- Clamps the outer rings of two ball bearings in a motor bracket, and carries a rubber stop for the ball nut.
- Datum: the bracket's front face, on the screw's axis. The bearing seat is 42 mm in bore, and the first ring lies 3 mm deep.
- The inner ring, 27 mm across, turns and must not be touched. A 25 mm ball screw passes through.
- Four M5 threads in the face, 20 mm to each side and 20 mm up and down. The face is 56 mm square.
- The stop, a ring 38 mm across and 12 mm thick, is glued on 8 mm in front of the face. The nut that strikes it has screw heads 6 mm high, outside the ring.
- Thrust: up to 6.7 kN.
- Oil and some coolant mist.
- 600 a year.

The cap must press on the outer rings alone. A 41.9 mm spigot enters the bearing seat, and a 35 mm recess leaves only a narrow rim to touch the ring. The plate stays 0.3 mm off the bracket, so the screws clamp the bearings and not the face. The rim's area is π/4 x (41.9² - 35²) = 417 mm², so 6.7 kN makes 16 MPa, little for 6061-T6.

A 26 mm bore clears the ball screw. The plate is 54 mm square, inside the bracket's outline.

The M5 heads are sunk 4 mm and stand only 1 mm proud. When the nut strikes, its own heads reach 6 mm into the gap, so the rubber can still give 5 mm. On the surface the cap's heads would leave 1 mm.

It is milled spigot up, turned over for the counterbores, then anodised.

CAD program (FreeCAD, mm):

```python
"""Bearing cap."""

import FreeCAD as App
import Part
from FreeCAD import Vector

BACK = Vector(0, 1, 0)
FRONT = Vector(0, -1, 0)

CLEAR = {3: 3.4, 4: 4.5, 5: 5.5, 6: 6.6, 8: 9, 12: 13.5}
SINK = {4: 7.5, 5: 9.5, 6: 11, 8: 14, 12: 20}
BEARING_SEAT = 42
CAP = 8
CAP_SPIGOT = 3
CAP_GAP, CAP_GRIP = 0.3, 4  # the cap bears on the outer rings alone; its screws are sunk to give the buffer room
CAP_SCREWS = [Vector(x, 0, z) for x in (-20, 20) for z in (-20, 20)]


def posts(points, way, d, height):
    """Cylinders that stand on the points."""
    return [Part.makeCylinder(d / 2, height, p, way) for p in points]


def holes(points, way, d, depth):
    """Holes in a face that looks along way."""
    return posts(points, -way, d, depth)


def sunk(seats, way, d, grip, above):
    """Counterbored holes for cap screws whose heads bear at the seats."""
    return holes(seats, way, CLEAR[d], grip) + posts(seats, way, SINK[d], above)


cap = Part.makeBox(54, CAP - CAP_GAP, 54, Vector(-27, -CAP, -27))
cap = cap.makeFillet(6, [e for e in cap.Edges if e.BoundBox.YLength > 1])
cap = cap.multiFuse(posts([Vector(0, -CAP_GAP, 0)], BACK, BEARING_SEAT - 0.1, CAP_GAP + CAP_SPIGOT))

cuts = holes([Vector(0, CAP_SPIGOT, 0)], BACK, 35, CAP_SPIGOT)
cuts += holes([Vector(0, 0, 0)], BACK, 26, CAP)
cuts += sunk([p + FRONT * CAP_GRIP for p in CAP_SCREWS], FRONT, 5, CAP_GRIP, CAP)
for tool in cuts:
    cap = cap.cut(tool)

result = cap.removeSplitter()
Part.show(result)
```
